- One of two crossed plates that form a model locomotive's chimney. This one stands lengthwise and holds the chimney to the boiler.
- Datum: chimney axis, at the boiler's top surface.
- Boiler skin: a slot of 5.92 x 1.5 mm. Under it, a gap of the same length goes down to 5.5 mm below the datum, and a cross wall there grips 1.5 mm wood by its faces.
- Second plate: 1.5 mm thick, slotted from below up to 7.5 mm; it is fitted from above.
- Two rings, 3.0 mm thick together, rest at a height of 15 mm. Their crossed slots are 10.42 mm long; the hole in the middle is 8 mm.
- A bell frame begins 5.5 mm behind the axis.
- Hands will brush against the top. No glue.
- 50,000 a year, one a model.

A knock at the top acts 18 mm above the boiler, and a tab only as deep as the skin would rock. The plate therefore has a 6 mm wide root that fills the whole 5.5 mm of depth. It is gripped at its edges by the slot and at its faces by the cross wall.

It is laser-cut from 1.5 mm plywood. The foot is 11 mm long and ends where the bell frame begins. Above it the outline narrows, then flares to 11.6 mm under the rings.

A 1.42 mm notch from the top down to 7.5 mm takes the second plate. Two 1.5 mm tabs, 10.5 mm over their outer edges, pass through both rings. The rings' slots are 0.08 mm shorter, so they bind the crossed plates together. Curved flutes are engraved on one face.

The model, in OpenSCAD:

```openscad
// Chimney plate.

$fn = 96;

T = 1.5;  // set to each batch's measured thickness
SCORE = 0.3;  // width and depth of an engraved line
GRIP = 0.08;  // a slot is this much shorter than its tab; a test cut in each batch sets the kerf for it
LEAD = 0.25;  // chamfer on a tab's tip
PEG = 1.5;
WIDE_TAB = 6;
BOILER_Z = 42;  // parallel
BOILER_R = 16.5;
BOILER_TOP = BOILER_Z + BOILER_R + T;
SPINE_LAP = 51;
LAP_DEPTH = 3.5;
ROOT_Z = SPINE_LAP + LAP_DEPTH;  // the root's lower end, at the bottom of the gap under the boiler skin
CHIMNEY_H = 15;
CHIMNEY_CROWN = 10.5;

eps = 0.01;

function unit(v) = v / norm(v);

// Direction of v, from 0 to 360 degrees.
function heading(v) = (atan2(v.y, v.x) + 360) % 360;

function arc(centre, r, from, to, steps = 24) = [
    for (i = [0:steps])
        let (a = from + (to - from) * i / steps)
            centre + r * [cos(a), sin(a)]
];

// Arc in the concave corner q of a counter-clockwise outline, between its neighbours p and s.
function fillet(p, q, s, r) =
    let (
        u = unit(p - q),
        v = unit(s - q),
        half = acos(u * v) / 2,
        out = unit(u + v),
        mid = heading(-out)
    )
    arc(q + out * r / sin(half), r, mid + 90 - half, mid - 90 + half);

// Centre of the circle through three points.
function circumcentre(p, q, s) =
    let (u = q - p, v = s - p)
    p + [v.y * (u * u) - u.y * (v * v), u.x * (v * v) - v.x * (u * u)] / (2 * cross(u, v));

module outline() {
    foot = [5.5, 0];
    waist = [4.2, 2];
    neck = [4.4, 10];
    crown = [5.8, CHIMNEY_H];
    polygon(concat(
        [[0, 0], foot],
        fillet(foot, waist, neck, 3),
        fillet(waist, neck, crown, 20),
        [crown, [0, CHIMNEY_H]]
    ));
}

// Tab that points to +y, with a chamfered tip.
module tab(width, length) {
    polygon([
        [-width / 2, -eps],
        [width / 2, -eps],
        [width / 2, length - LEAD],
        [width / 2 - LEAD, length],
        [-width / 2 + LEAD, length],
        [-width / 2, length - LEAD]
    ]);
}

module peg() {
    translate([(CHIMNEY_CROWN - PEG) / 2, CHIMNEY_H])
        tab(PEG, 2 * T);
}

// A long tab, through the boiler skin and down the gap under it.
module root() {
    mirror([0, 1])
        tab(WIDE_TAB, BOILER_TOP - ROOT_Z);
}

// One notch of a cross-halving joint.
module lap() {
    translate([-(T - GRIP) / 2, CHIMNEY_H / 2])
        square([T - GRIP, CHIMNEY_H / 2 + eps]);
}

module flute() {
    start = [3, 2];
    end = [4.2, CHIMNEY_H - 1];
    centre = circumcentre(start, [3.1, 9], end);
    r = norm(start - centre);
    a = heading(start - centre);
    b = heading(end - centre);
    translate([0, 0, T - SCORE])
        linear_extrude(SCORE + eps)
            polygon(concat(
                arc(centre, r + SCORE / 2, a, b),
                arc(end, SCORE / 2, b, b - 180),
                arc(centre, r - SCORE / 2, b, a),
                arc(start, SCORE / 2, a - 180, a - 360)
            ));
}

module chimney_plate() {
    difference() {
        linear_extrude(T)
            difference() {
                union() {
                    for (side = [0, 1])
                        mirror([side, 0]) {
                            outline();
                            peg();
                        }
                    root();
                }
                lap();
            }
        for (side = [0, 1])
            mirror([side, 0, 0])
                flute();
    }
}

chimney_plate();
```
